A small robot's wheel is driven directly by an outrunner motor and steadied by a bearing on its far side. The hub ties rotor, tyre and stub axle together.

Datum: the rotor's end face, on the axis, z outboard.

- Rotor: 28 mm across, 14.5 long, with M2 threads 3 mm deep on a 12 mm circle, four at 90°. M2 x 8 cap screws, heads 3.8 mm.
- Tyre: bore 32.4 mm, from z -10.8 to z 10, glued on.
- Stub axle: a steel sleeve of 5 x 12 mm with a head of 8 x 1.5. Its free end must stand at z 13.8, where a screw clamps a bearing's inner ring onto it. The leg can pull it outward.
- A fixed link passes at z 13.
- Loads: 23 N radially at z -1, and 0.045 N m of drive torque.
- The rotor can reach 70 °C.
- Runout matters: the robot balances on this wheel. 200 a year.

Centring comes from the rotor, so the hub is a cup: a 28.3 mm bore, 10.8 deep, slips over the can and its floor sits on the rotor's end face. The bore leaves 0.15 mm of play all round, so runout is to be tested. A wall of about 2 mm remains under the tyre.

The sleeve goes in from the rotor's side. Its head bears on a shoulder at z 1.8, so an outward pull from the leg seats it instead of drawing it out. The bore is 4.97 mm for a press fit and 8.2 mm long. It is reamed with the hub on a mandrel in the rotor's seat, which keeps axle and wheel square.

Two M2 screws are enough: 0.045 N m across 12 mm is under 4 N each. Their heads are sunk to leave 5.5 mm of grip, so 2.5 mm of thread enters the rotor.

PETG softens near 80 °C, so its hold at 70 °C is to be tested. Printed on the outer face with the axis upright, the hub has its rotor seat and its shoulder as top faces.

The part in OpenSCAD (millimetres):

```openscad
// Wheel hub. A cup over the rotor, open inboard.
//
// Origin on the axis at the inboard rim, which is z -10.8 from the brief's datum; z outboard.

$fn = 96;
eps = 0.01;

LINK_T = 6;
LINK_GAP = 0.5;
UPPER_X = 60;  // this and the other _X values are measured from the robot's middle
PLAIN_X = UPPER_X + LINK_T + LINK_GAP;
PLATE_X = 28;
PLATE_T = 6;
LEAD_IN = 0.3;
POST_GRIP = 0.03;  // interference of the sleeve in its reamed bore
AXLE_BEARING = [3, 7, 3];  // F683ZZ: bore, outside, width
AXLE_FLANGE = [8.1, 0.8];  // the flange's diameter and width
SLEEVE_D = 5;
SLEEVE_L = 12;
SLEEVE_HEAD_D = 8;
SLEEVE_HEAD_PLAY = 0.3;
AXLE_HEAD_X = PLAIN_X + LINK_T + AXLE_FLANGE[1];
SLEEVE_X = AXLE_HEAD_X - 2 * AXLE_BEARING[2] - SLEEVE_L;  // the hub's shoulder, on which its head bears
TYRE_W = 22;
TRACK = 105;
TYRE_LIP_T = 1.2;
HUB_D = 32.4;
HUB_FACE_X = 63.5;
HUB_X = (TRACK - TYRE_W) / 2 + TYRE_LIP_T;
HUB_L = HUB_FACE_X - HUB_X;
HUB_SINK_D = 4.2;
HUB_GRIP = 5.5;
HUB_PLAY = 0.3;
HUB_CHAMFER = 0.5;
MOTOR_D = 28;
MOTOR_L = 19.5;
MOTOR_X = PLATE_X + PLATE_T;
ROTOR_CIRCLE = 12;
SCREW_HOLE_D = 2.3;

floor_z = MOTOR_X + MOTOR_L - HUB_X;
shoulder = SLEEVE_X - HUB_X;
bore = SLEEVE_D - POST_GRIP;

// Half section: x is the radius, y the height
module hub_profile() {
    hub_r = HUB_D / 2;
    cup_r = (MOTOR_D + HUB_PLAY) / 2;
    head_r = (SLEEVE_HEAD_D + SLEEVE_HEAD_PLAY) / 2;
    bore_r = bore / 2;
    polygon([
        // rim and outside
        [cup_r + LEAD_IN, 0],
        [hub_r - LEAD_IN, 0],
        [hub_r, LEAD_IN],
        [hub_r, HUB_L - HUB_CHAMFER],
        [hub_r - HUB_CHAMFER, HUB_L],
        // sleeve bore
        [bore_r + LEAD_IN, HUB_L],
        [bore_r, HUB_L - LEAD_IN],
        [bore_r, shoulder + LEAD_IN],
        [bore_r + LEAD_IN, shoulder],
        // pocket for the sleeve's head
        [head_r, shoulder],
        [head_r, floor_z],
        // cup over the rotor
        [cup_r, floor_z],
        [cup_r, LEAD_IN],
    ]);
}

module screw_hole() {
    translate([0, 0, floor_z - eps])
        cylinder(d = SCREW_HOLE_D, h = HUB_L - floor_z + 2 * eps);
    translate([0, 0, floor_z + HUB_GRIP])
        cylinder(d = HUB_SINK_D, h = HUB_L - floor_z - HUB_GRIP + eps);
}

module hub() {
    difference() {
        rotate_extrude() hub_profile();
        for (a = [0, 180])
            rotate([0, 0, a])
                translate([ROTOR_CIRCLE / 2, 0, 0])
                    screw_hole();
    }
}

hub();
```
